Fingers and dirt must be kept out of a belt case whose open rear side is 72 mm wide and 153 mm high over its walls. Measured from the case's lower edge, the case offers M4 threads at 70.5 and 141 mm, 30.5 mm either side of the centre line; lower down its walls are 4 mm thick and have no threads. A turning pulley ends 2 mm inside the opening. The part comes off whenever the belt is changed and carries no load; 1,000 a year.

With no load to carry and a pulley only 2 mm inside, the simplest answer is a flat sheet that lies wholly outside the opening.

It is laser-cut from 2 mm 5052-H32 aluminium and anodised. There are no bends and no threads, only four 4.5 mm clearance holes for M4 screws.

The outline is 71 x 152 mm with 1 mm corners. It stays 0.5 mm inside the case's edge all round, so a small error in the holes does not leave the sheet overhanging.

All four screws are in the upper part, where the case has threads. The lowest 70 mm is held only by the sheet's stiffness and may rattle; that is accepted to keep the case's lower walls thin.

The model, in FreeCAD:

```python
"""Lid. Its inner face lies on x = 0; z = 0 is 79 mm above the case's lower edge."""

import FreeCAD as App
import Part
from FreeCAD import Vector

FORTH = Vector(-1, 0, 0)


def pair(x, y, z):
    return [Vector(x, -y, z), Vector(x, y, z)]


CASE_W = 72
TOP_Z = 74
CASE_FOOT = -79
LID_T, LID_INSET, LID_Y, LID_ROWS = 2, 0.5, 30.5, (62, -8.5)
LID_HOLES = [p for z in LID_ROWS for p in pair(LID_T, LID_Y, z)]
LID_HOLE_D = 4.5
LID_RADIUS = 1

width = CASE_W - 2 * LID_INSET
height = TOP_Z - CASE_FOOT - 2 * LID_INSET

lid = Part.makeBox(LID_T, width, height, Vector(0, -width / 2, CASE_FOOT + LID_INSET))
corners = [e for e in lid.Edges if abs(e.BoundBox.XLength - LID_T) < 0.01]
lid = lid.makeFillet(LID_RADIUS, corners)
lid = lid.cut([Part.makeCylinder(LID_HOLE_D / 2, LID_T, p, FORTH) for p in LID_HOLES])

result = lid
Part.show(result)
```
